Two columns carry a gantry's lift. One beam stands under them and an identical one holds their tops; this is that beam.

- It fits between two side rails, 45 mm high and 705 mm apart, level with them above and below.
- Datum: a point 295 mm from the beam's left end. The columns stand at 190 mm to each side of it. Each is 90 mm wide and 89 mm deep and puts 750 N on the lower beam.
- A screw drive stands at the datum and presses down with up to 2100 N, its own weight included. Its foot is 80 mm wide and 86 mm deep and begins 7 mm in front of the columns.
- Steel lugs for the columns are joined to the beam's long side.
- Both ends are closed by the rails.
- 40 are made a year. The hall is dry.

The rails fix the height at 45 mm; the columns decide the width. At 90 mm, a column 89 mm deep stands on the beam with its whole foot, and the screw drive's foot overhangs by only 6 mm. Rectangular S235 tube of 90 × 45 mm comes in that size, here with a 4 mm wall.

Loaded flat, the lower beam sees 2100 × 0.295 × 0.41 / 0.705 + 750 × (0.105 × 0.41 + 0.22 × 0.295) / 0.705 = 475 N m. With a section modulus of about 14 cm³ that makes 34 MPa.

The tube is sawn to 705 mm and welded between the rails, which closes both ends. A 4 mm hole in the middle of the underside lets the welding gas out. It is drilled in a jig, and the beam is painted with the frame.

The part in FreeCAD (millimetres):

```python
"""Beam, along x from the middle of its left end; z points up. The brief's datum lies at x = 295."""

import FreeCAD as App
import Part
from FreeCAD import Vector

TUBE, TUBE_WALL, TUBE_R, BEAM = 45, 4, 6, 90
CAGE_LEFT, CAGE_RIGHT = -340, 455
LEFT_IN, RIGHT_IN = CAGE_LEFT + TUBE, CAGE_RIGHT - TUBE
LENGTH = RIGHT_IN - LEFT_IN
VENT = 4  # lets welding gas out of a closed tube


def rounded_bar(length, width, height, radius):
    """Bar from the origin along x, its four long edges rounded."""
    bar = Part.makeBox(length, width, height, Vector(0, -width / 2, -height / 2))
    long_edges = [e for e in bar.Edges if e.BoundBox.XLength > length / 2]
    return bar.makeFillet(radius, long_edges)


def tube(length, size=(TUBE, TUBE), wall=TUBE_WALL, radius=TUBE_R):
    """Hollow section from the origin along x."""
    outer = rounded_bar(length, size[0], size[1], radius)
    inner = rounded_bar(length, size[0] - 2 * wall, size[1] - 2 * wall, radius - wall)
    return outer.cut(inner)


member = tube(LENGTH, (BEAM, TUBE))
vent = Part.makeCylinder(VENT / 2, TUBE_WALL, Vector(LENGTH / 2, 0, -TUBE / 2))

result = member.cut(vent)
Part.show(result)
```
